A research quadcopter of 0.8 kg has four separate arms. This part holds them square to each other and carries the circuit boards. Distances are from the craft's centre.

- It lies on the tops of four arms at 90 degrees. Each arm's root is 20 mm wide and starts at 33 mm.
- Each root has M2 screws at 38.5 and 55.5 mm, and a 2 mm dowel at 47 mm, all 5.25 mm to both sides of the arm's axis. The dowels stand 2 mm above the arm.
- An upright fin, 1.5 mm thick, stands on each arm's axis from 27 mm outwards. It passes through this part's level and must slide in from outside with its arm.
- The boards stand on M3 screws on a 30.5 mm square, whose corners lie on the arms' axes.
- A bump can push an arm inwards with 55 N. Fins and decks take the arms' bending.
- 300 a year.

The plate works in its own plane, so a flat sheet is enough: phenolic laminate, 1.5 mm thick, which also insulates under the boards. A push of 55 N on two 2 mm dowels presses the holes with 55 / (2 x 2 x 1.5) = 9 MPa, which the laminate bears easily.

It is drilled and routed in one outline. Four fingers, 20 mm wide like the roots, reach out to 59 mm, past the outer screws. R6 corners join them to the middle.

Each finger is split by a 2 mm slot, open at its outer end, so a fin slides in with 0.25 mm on each side. The slot's mouth is rounded to lead it in.

The dowel holes are 2.05 mm, a slip fit that sets the arm's direction. The M2 holes are 2.4 mm and only clamp. Four 3.4 mm holes take the board screws. A 24 mm hole in the middle saves about 1 g.

The part in FreeCAD (millimetres):

```python
"""Centre plate. Holds the arms square and carries the boards."""

import math
import FreeCAD as App
import Part
from FreeCAD import Vector

ARM_ANGLES = {"front": 180, "left": 270, "rear": 0, "right": 90}
M2_CLEAR = 2.4
M3_CLEAR = 3.4
ROOT_END = 59
ROOT_W = 20
ARM_BLEND = 6
ROOT_SCREWS, ROOT_DOWEL, ROOT_YS = (38.5, 55.5), 47, (-5.25, 5.25)  # two screws and a dowel on each side of the fin
DOWEL_HOLE = 2.05
FIN_IN = 27
FIN_ROUND = 1
PLATE_T, PLATE_WAIST, PLATE_HOLE_D, PLATE_SLOT_W = 1.5, 30, 24, 2
BOARD_ROUND = 2
STACK_R = 30.5 / math.sqrt(2)  # M3 on a 30.5 mm square


def polar(radius, angle):
    return radius * math.cos(math.radians(angle)), radius * math.sin(math.radians(angle))


def spot(place, x, y):
    """A point of a placed piece, in the frame that it is placed in."""
    p = place.multVec(Vector(x, y, 0))
    return p.x, p.y


def upright_edges(shape, x, y):
    """The edges through the plate's thickness that are as far from the centre as (x, y)."""
    return [
        e for e in shape.Edges
        if abs(e.CenterOfMass.z - PLATE_T / 2) < 0.01
        and abs(math.hypot(e.CenterOfMass.x, e.CenterOfMass.y) - math.hypot(x, y)) < 0.01
    ]


def hole(diameter, x, y):
    return Part.makeCylinder(diameter / 2, PLATE_T + 2, Vector(x, y, -1))


ARMS = [App.Rotation(Vector(0, 0, 1), a) for a in ARM_ANGLES.values()]
STACK_HOLES = [polar(STACK_R, a) for a in ARM_ANGLES.values()]
ROOT_HOLES = [(x, y) for x in ROOT_SCREWS for y in ROOT_YS]
ROOT_DOWELS = [(ROOT_DOWEL, y) for y in ROOT_YS]

finger = [(PLATE_WAIST, -ROOT_W / 2), (ROOT_END, -ROOT_W / 2), (ROOT_END, ROOT_W / 2), (PLATE_WAIST, ROOT_W / 2)]
points = [Vector(*spot(arm, *p), 0) for arm in ARMS for p in finger]
outline = Part.makePolygon(points + points[:1])
plate = Part.Face(outline).extrude(Vector(0, 0, PLATE_T))
plate = plate.makeFillet(ARM_BLEND, upright_edges(plate, PLATE_WAIST, ROOT_W / 2))
plate = plate.makeFillet(BOARD_ROUND, upright_edges(plate, ROOT_END, ROOT_W / 2))

# fin slot, round at its inner end and open at the arm's root
r = PLATE_SLOT_W / 2
a, b = Vector(FIN_IN, r, -1), Vector(FIN_IN, -r, -1)
c, d = Vector(ROOT_END + 5, -r, -1), Vector(ROOT_END + 5, r, -1)
slot_wire = Part.Wire([
    Part.Arc(a, Vector(FIN_IN - r, 0, -1), b).toShape(),
    Part.LineSegment(b, c).toShape(),
    Part.LineSegment(c, d).toShape(),
    Part.LineSegment(d, a).toShape(),
])
slot = Part.Face(slot_wire).extrude(Vector(0, 0, PLATE_T + 2))
for angle in ARM_ANGLES.values():
    plate = plate.cut(slot.rotated(Vector(0, 0, 0), Vector(0, 0, 1), angle))
plate = plate.makeFillet(FIN_ROUND, upright_edges(plate, ROOT_END, PLATE_SLOT_W / 2))  # leads the fins in

holes = [hole(PLATE_HOLE_D, 0, 0)]
holes += [hole(M3_CLEAR, *p) for p in STACK_HOLES]
holes += [hole(M2_CLEAR, *spot(arm, *p)) for arm in ARMS for p in ROOT_HOLES]
holes += [hole(DOWEL_HOLE, *spot(arm, *p)) for arm in ARMS for p in ROOT_DOWELS]

result = plate.cut(holes)
Part.show(result)
```
